This part stops a wheel's gearbox from turning with its axle. The output torque is 8630 N m, and 12,950 N m at a start, in both directions.

Origin is the axle's centre, on the gearbox's side face. That face has a boss of 160 diameter and twelve M16 threads on a 240 circle, the first 15° from horizontal. The anchor is 400 straight above. There a rubber bush, 90 outside and 80 long, is pressed into the part, and a pin carries it between two lugs. A cross member passes 90 to one side of the pin's axis, and its lower edge is 65 below that axis. A bearing cover stands 38 off the gearbox's face, so the part and its 10 high bolt heads must fit in that gap.

Expect dust, grease and some water. Two go on each cart, so 60 a year.

At a start the anchor holds 12,950 / 0.4 = 32 kN, sideways to the arm. A flat plate on edge suits that, and the 38 mm gap allows nothing thick. I take 20 mm S355, which leaves 8 mm over the bolt heads.

The outline is a hub of 150 mm radius and an eye of 68 mm, joined by tangents. Bending is greatest near the hub: 250 mm below the pin the plate is 244 mm wide, and 32,000 × 250 / (20 × 244² / 6) = 40 MPa. The eye clears the cross member by 22 mm, and the wider flank below it by 7. Its wall is 23 mm thick, and pulls at 32,000 / (2 × 23 × 20) = 35 MPa.

All twelve bolts are used. At a start the torque puts 9 kN on each and the anchor's pull 3 kN, so the worst one takes 12. The hub's hole is 160.5 mm, clear of the boss. The plate is laser-cut, and only the eye is then ground, because the bush needs a true press fit.

CAD program (FreeCAD, mm):

```python
"""Torque arm."""

import math
import FreeCAD as App
import Part
from FreeCAD import Vector

HOLE = {3: 3.4, 4: 4.5, 5: 5.5, 6: 6.6, 8: 9, 10: 11, 12: 13.5, 16: 17.5, 20: 22, 24: 26}  # ISO 273, medium
REDUCER_BOSS = 160
ARM_PCD = 240
ARM_L, ARM_T, ARM_BUSH = 400, 20, (32, 90, 80)  # the bush bears 22 kN, and 32 at the peak


def pierce(shape, d, at):
    return shape.cut([Part.makeCylinder(d / 2, ARM_T + 2, Vector(x, y, -1)) for x, y in at])


def circle_of(pcd, count, start=0):
    turns = [math.radians(start + 360 * k / count) for k in range(count)]
    return [(pcd / 2 * math.cos(t), pcd / 2 * math.sin(t)) for t in turns]


ARM_BOLTS = circle_of(ARM_PCD, 12, 15)

eye, hub = 68, 150
lean = math.asin((hub - eye) / ARM_L)
out, up = math.cos(lean), math.sin(lean)

hub_right = Vector(hub * out, hub * up, 0)
eye_right = Vector(eye * out, ARM_L + eye * up, 0)
eye_left = Vector(-eye * out, ARM_L + eye * up, 0)
hub_left = Vector(-hub * out, hub * up, 0)
outline = Part.Wire([
    Part.LineSegment(hub_right, eye_right).toShape(),
    Part.Arc(eye_right, Vector(0, ARM_L + eye, 0), eye_left).toShape(),
    Part.LineSegment(eye_left, hub_left).toShape(),
    Part.Arc(hub_left, Vector(0, -hub, 0), hub_right).toShape(),
])
arm = Part.Face(outline).extrude(Vector(0, 0, ARM_T))
arm = pierce(arm, REDUCER_BOSS + 0.5, [(0, 0)])
arm = pierce(arm, ARM_BUSH[1], [(0, ARM_L)])
arm = pierce(arm, HOLE[16], ARM_BOLTS)

result = arm
Part.show(result)
```
